At the rear of a stepper motor, one part insulates eight wound poles, guides the links from coil to coil and holds the connector's board. Heights count from the stator's rear face, and x points to the connector. The slots run from 14.5 to 19.1 mm from the axis between poles 4.4 mm wide, with 1.6 mm mouths; the stack is 21 mm long and 42 mm square, and a similar part lines its front half. Coils rise 3.7 mm above their support. The board is 1 mm thick, has two 1.8 mm holes at x = 19.6, y = ±7.3, and carries a header underneath, 13.9 mm wide and 4.8 mm high, whose mouth is at about x = 29.5. Everything must stay below 7.7 mm and pass a side opening 18 mm wide. The plug is pushed and pulled by hand, and the winding reaches about 110 °C. Moulded walls can't be under 0.65 mm; 20,000 a year.

Moulding lets one piece of PA6 do all three jobs, though its ageing at 110 °C must be tested.

The slot liners are 0.66 mm thick and 10.3 mm long, drafted evenly on both faces. A flange and a rim, 4.6 mm high, hold the coils. Six posts inside the rim's corners, 1.2 mm thick, rise to 7.5 mm and lead the links round the winding.

The connector housing is 17.4 mm wide and runs out to x = 29.5. Its floor is 1.05 mm thick and its walls are 6 mm high. The board rests on them, so the header hangs inside with 0.15 mm below it and about 0.2 mm at each side.

Two 1.6 mm pegs pass through the board and are heat-staked into heads 2.6 mm wide and 0.5 mm high. They take the plug's force from the board, which keeps it off the soldered coil ends. The header's own solder joints still carry it into the board. The heads end at 7.5 mm, level with thin skirts that close the housing beside the board.

CAD program (CadQuery, mm):

```python
"""Rear insulator. As it stands in the motor, with the board's two pegs heat-staked."""

from math import cos, radians, sin, tan
import cadquery as cq

bore_d = 26
poles = 8
pole_w = 4.4  # the iron between two slots
shoe_a, yoke_a = 14.5, 19.1  # from the axis to the back of a pole shoe, and to the yoke
mouth_w = 1.6  # between two shoes, and between two coils, for the winding needle
slot_r = 0.3
mould_draft = 0.5
liner, liner_l, liner_play = 0.66, 10.3, 0.01
liner_taper = liner_l * tan(radians(mould_draft))
liner_inset = liner_play + liner  # at the stator's face
plate_t, flange_t = 0.8, 0.8
rim_a, rim_h, rim_corner_r = 19.2, 4.6, 1
post_r, post_d, post_h, corner_rib_w = 19.4, 1.2, 7.5, 1.4
coil_inset = liner_inset + liner_taper
coil_out = yoke_a - coil_inset
board_t = 1
peg_x, peg_y = 19.6, 7.3
peg_d, peg_boss_d, peg_head_d = 1.6, 2.2, 2.6  # the two pegs take the plug's push and pull
housing_w, housing_wall, housing_floor, housing_x = 17.4, 1.55, 1.05, 29.5
skirt_t, skirt_x = 0.9, 21.3
rib_w, rib_h, rib_x = 1.2, 0.4, 21.3
header_h = 4.8
header_play = 0.15
board_z = housing_floor + header_play + header_h
peg_head_h = post_h - board_z - board_t
half_pole = 180 / poles


def polar(r, angle):
    return r * cos(radians(angle)), r * sin(radians(angle))


def slope(angle):
    return tan(radians(angle))


wire_posts = [polar(post_r, (2 * k + 1) * half_pole) for k in range(1, poles - 1)]
board_pegs = [(peg_x, -peg_y), (peg_x, peg_y)]


def level(z):
    return cq.Workplane("XY", origin=(0, 0, z))


def around(body, start=half_pole):
    """One copy of a body for each pole or slot."""
    shape = body.val()
    return cq.Workplane("XY").polarArray(0, start, 360, poles).eachpoint(lambda loc: shape.moved(loc))


def octagon(apothem, corner_r=0):
    corner = apothem / cos(radians(half_pole))
    outline = cq.Wire.makePolygon(
        [cq.Vector(*polar(corner, (2 * k + 1) * half_pole)) for k in range(poles)], close=True
    )
    return outline.fillet2D(corner_r, outline.Vertices()) if corner_r else outline


def beside_mouth(a, opening):
    """From the middle of a pole to the mouth beside it, at a distance from the axis."""
    return a * slope(half_pole) - opening / 2 / cos(radians(half_pole))


def slot_points(inset=0, opening=mouth_w):
    """One winding slot, about the x axis, with its mouth: inset is taken off the iron's faces."""
    shoe, side, yoke = shoe_a + inset, pole_w / 2 + inset, yoke_a - inset
    c, s = polar(1, half_pole)
    half = [
        (u * c + v * s, v * c - u * s)
        for u, v in ((shoe, beside_mouth(shoe, opening)), (shoe, side), (yoke, side))
    ]
    return [*half, (yoke / cos(radians(half_pole)), 0), *[(x, -y) for x, y in half[::-1]]]


def slot_sketch(points):
    """An outline in a slot, with all corners round but those at the mouth."""
    outline = cq.Wire.makePolygon([cq.Vector(x, y) for x, y in points], close=True)
    corners = [v for v in outline.Vertices() if abs(v.Y) > mouth_w or v.X > yoke_a]
    return cq.Sketch().face(outline.fillet2D(slot_r, corners))


def corner_rib():
    """Runs along the far corner of a slot: it leads the melt into the liner and carries a post."""
    return (
        cq.Sketch()
        .push([(post_r + corner_rib_w / 2, 0)])
        .slot(corner_rib_w, corner_rib_w)
        .reset()
        .circle(yoke_a + 1.2, mode="i")
    )


def room_outline(less=0):
    """What a liner leaves of its slot, where the draft has taken less off each side."""
    return (
        slot_sketch(slot_points(liner_inset + less, mouth_w / 2))
        .push([((bore_d / 2 + coil_out) / 2, 0)])
        .rect(coil_out - bore_d / 2, mouth_w + 2 * (liner_taper - less))
        .reset()
        .push([(post_r + corner_rib_w / 2, 0)])
        .slot(corner_rib_w, corner_rib_w + 2 * less, mode="s")
        .reset()
        .clean()
    )


def into_slot(outline):
    """Narrows from the stator's face down to the end of a liner."""
    end = outline(liner_taper).moved(cq.Location(cq.Vector(0, 0, -liner_l)))
    return cq.Workplane("XY").placeSketch(outline(0), end).loft(ruled=True)


def slot_liner():
    """The sleeve that lines one slot, open at the slot's mouth. Both faces lean the same way, so that its wall stays even."""
    sleeve = into_slot(lambda less: slot_sketch(slot_points(liner_play + less, mouth_w / 2)))
    return sleeve.cut(into_slot(room_outline))


def make_rim():
    """Leans on both sides, so that it is thinner at the top."""
    h = rim_h - plate_t
    inner_a = yoke_a - liner_inset
    bottom = cq.Sketch().face(octagon(inner_a))
    top = cq.Sketch().face(octagon(inner_a + h * slope(mould_draft)))
    inside = level(plate_t).placeSketch(bottom, top.moved(cq.Location(cq.Vector(0, 0, h)))).loft(ruled=True)
    outline = cq.Sketch().face(octagon(rim_a, rim_corner_r))
    return level(plate_t).placeSketch(outline).extrude(h, taper=mould_draft).cut(inside)


def make_front_insulator():
    flange_a = shoe_a + liner_inset
    flange_in = flange_a - flange_t
    # End plate over the poles
    plate = cq.Sketch().face(octagon(rim_a, rim_corner_r)).face(octagon(flange_in), mode="s")
    room = cq.Workplane("XY").placeSketch(room_outline()).extrude(plate_t)
    body = cq.Workplane("XY").placeSketch(plate).extrude(plate_t).cut(around(room))
    # Flanges and rim, between which the coils are wound; the flanges reach from mouth to mouth
    opening = mouth_w + 2 * liner_taper
    v_in, v_out = beside_mouth(flange_in, opening), beside_mouth(flange_a, opening)
    flange = (
        level(plate_t)
        .polyline([(flange_in, -v_in), (flange_a, -v_out), (flange_a, v_out), (flange_in, v_in)])
        .close()
        .extrude(rim_h - plate_t, taper=mould_draft)
    )
    corner = level(plate_t).placeSketch(corner_rib()).extrude(rim_h - plate_t, taper=mould_draft)
    return (
        body.union(around(flange, 0))
        .union(make_rim())
        .union(around(corner))
        .union(around(slot_liner()))
    )


def make_rear_insulator():
    body = make_front_insulator()
    # Posts lead the wire from coil to coil
    body = body.union(
        level(rim_h).pushPoints(wire_posts).circle(post_d / 2).extrude(post_h - rim_h, taper=mould_draft)
    )
    # Two bosses carry the board, on pegs with heads
    body = (
        body.union(level(0).pushPoints(board_pegs).circle(peg_boss_d / 2).extrude(board_z, taper=mould_draft))
        .union(level(board_z).pushPoints(board_pegs).circle(peg_d / 2).extrude(board_t))
        .union(level(board_z + board_t).pushPoints(board_pegs).circle(peg_head_d / 2).extrude(peg_head_h))
    )
    # Connector housing: a floor and two walls, on which the board rests
    body = body.union(
        level(0)
        .moveTo((yoke_a + housing_x) / 2, 0)
        .rect(housing_x - yoke_a, housing_w - housing_wall)
        .extrude(housing_floor, taper=mould_draft)
    )
    walls = (
        cq.Sketch()
        .push([(housing_x / 2, side * (housing_w - housing_wall) / 2) for side in (-1, 1)])
        .rect(housing_x, housing_wall)
        .reset()
        .face(octagon(yoke_a - liner / 2), mode="s")
    )
    body = body.union(level(0).placeSketch(walls).extrude(board_z, taper=mould_draft))
    # A rib along each edge of the housing's front, beside the stator
    body = body.union(
        level(0)
        .pushPoints([((rib_x + housing_x) / 2, side * (housing_w - rib_w) / 2) for side in (-1, 1)])
        .rect(housing_x - rib_x, rib_w)
        .extrude(-rib_h)
    )
    # Skirts close the housing beside the board
    skirt_l = housing_x - skirt_x - 0.1
    return body.union(
        level(board_z)
        .pushPoints([(skirt_x + skirt_l / 2, side * (housing_w - skirt_t - 0.2) / 2) for side in (-1, 1)])
        .rect(skirt_l, skirt_t)
        .extrude(post_h - board_z, taper=mould_draft)
    )


result = make_rear_insulator()
```
